Design the last intermediate gear in the wheel drive of a small toy; 400,000 a year. It turns free on a fixed 2 mm steel pin, in grease, at about 250 rpm. Distances along the pin count from the end face of the gear next to it, as drawn; that gear can back off by 0.2 mm.
- A nylon pinion of 12 teeth, module 0.5, profile shift +0.2, drives it from -0.7 to 2.9 mm.
- It drives a nylon wheel of 36 teeth, shift -0.2, which lies from 3.4 to 5.8 mm and floats 0.2 mm either way.
- Both neighbours turn on one axis, 12 mm from the pin.
- A fixed thrust face stands at 6.3 mm. The chamber's radius round the pin is 10 mm up to 3.1 mm, and 4.2 mm beyond.
- An overload clutch limits the driven wheel to 0.08 N m.

The centre distance sets the teeth: 2 x 12 / 0.5 = 48 in each mesh, so 36 on the wheel and 12 on the pinion. Shifts of -0.2 and +0.2 match the neighbours.

Both mates are nylon, so this gear is acetal, which runs better on nylon than nylon on itself. The driven wheel's 9 mm pitch radius makes 0.08 N m into 8.9 N on a pinion tooth: 8.9 / (2.1 x 0.5 x 0.3) = 28 MPa on the least width in mesh, well within acetal's strength.

The gear is 5.9 mm long, which leaves 0.4 mm of float, or 0.6 mm when the gear next to it backs off. The wheel's teeth are 2 mm wide and always mesh in full. The pinion's are 3.6 mm wide and end at 5.7 mm when the gear is fully back; the driven wheel, fully out, starts at 3.6 mm, so at least 2.1 of its 2.4 mm mesh. The bore is 2.15 mm.

A hub 0.3 mm high takes the thrust. The moulding gate lies in a well 0.5 mm deep in the wheel's face, outside the hub, so its stub can't rub.

The part in build123d (millimetres):

```python
"""Third gear. z = 0 is its hub's face, drawn 0.2 mm beyond the brief's datum; z runs toward the fixed thrust face."""

import math
from build123d import *

DRAFT = 0.6  # degrees, on walls, bosses and ribs along a mould's pull
SIDES = (1, -1)  # left, right
MODULE, SHIFT, THINNING = 0.5, 0.2, 0.05
STAGES = [(10, 28), (10, 38), (12, 36), (12, 36)]  # pinion and wheel, from the motor on
GEAR_L = 5.9
GEAR_HUB = 0.3
GEAR_W = 2
GATE_R, GATE_WELL = 4.6, (2, 0.5)  # each gear's gate lies sunk in its wheel's face, clear of the thrust faces: diameter and depth
PIN_BORE = 2.15


def polar(r, degrees):
    return r * math.cos(math.radians(degrees)), r * math.sin(math.radians(degrees))


def cone(at, way, d, length, draft=DRAFT):
    """A boss or hole, d across at its start, that narrows along way (or widens, with a negative draft)."""
    plane = Plane(at, z_dir=way)
    if not draft:
        return Solid.make_cylinder(d / 2, length, plane)
    return Solid.make_cone(d / 2, d / 2 - length * math.tan(math.radians(draft)), length, plane)


Z = Vector(0, 0, 1)
CUT = Mode.SUBTRACT
ON_FLOOR = Align.CENTER, Align.CENTER, Align.MIN


def teeth(count, shift):
    """An involute spur outline with a tooth on +x, thinned for backlash."""
    pitch, pressure = MODULE * count / 2, math.radians(20)
    base, tip, root = pitch * math.cos(pressure), pitch + MODULE * (1 + shift), pitch - MODULE * (1.25 - shift)
    involute = lambda a: math.tan(a) - a
    at_pitch = (math.pi / 2 + 2 * shift * math.tan(pressure)) / count - THINNING / (2 * pitch)
    half = lambda r: math.degrees(at_pitch + involute(pressure) - involute(math.acos(min(base / r, 1))))
    start = max(base, root)
    edges = []
    for k in range(count):
        flank = lambda r, way, k=k: Vector(*polar(r, 360 * k / count + way * half(r)))
        edges += [Edge.make_three_point_arc(*(flank(r, way) for r in (start, (start + tip) / 2, tip))) for way in SIDES]
        edges += [Edge.make_line(flank(root, way), flank(start, way)) for way in SIDES if start > root]
        edges += [Edge.make_line(flank(tip, -1), flank(tip, 1)), Edge.make_line(flank(root, 1), flank(root, -1, k + 1))]
    return Face(Wire(edges))


def gate_well():
    return cone((GATE_R, 0, GEAR_HUB), Z, *GATE_WELL, 15)


stage = 2

with BuildPart() as gear:
    Cylinder(2.3, GEAR_HUB, align=ON_FLOOR)
    extrude(Pos(0, 0, GEAR_HUB) * teeth(STAGES[stage][1], -SHIFT), amount=GEAR_W, dir=Z)
    extrude(Pos(0, 0, GEAR_HUB + GEAR_W) * teeth(STAGES[stage + 1][0], SHIFT), amount=GEAR_L - GEAR_HUB - GEAR_W, dir=Z)
    Cylinder(PIN_BORE / 2, GEAR_L, align=ON_FLOOR, mode=CUT)
    add(gate_well(), mode=CUT)

result = gear.part
```
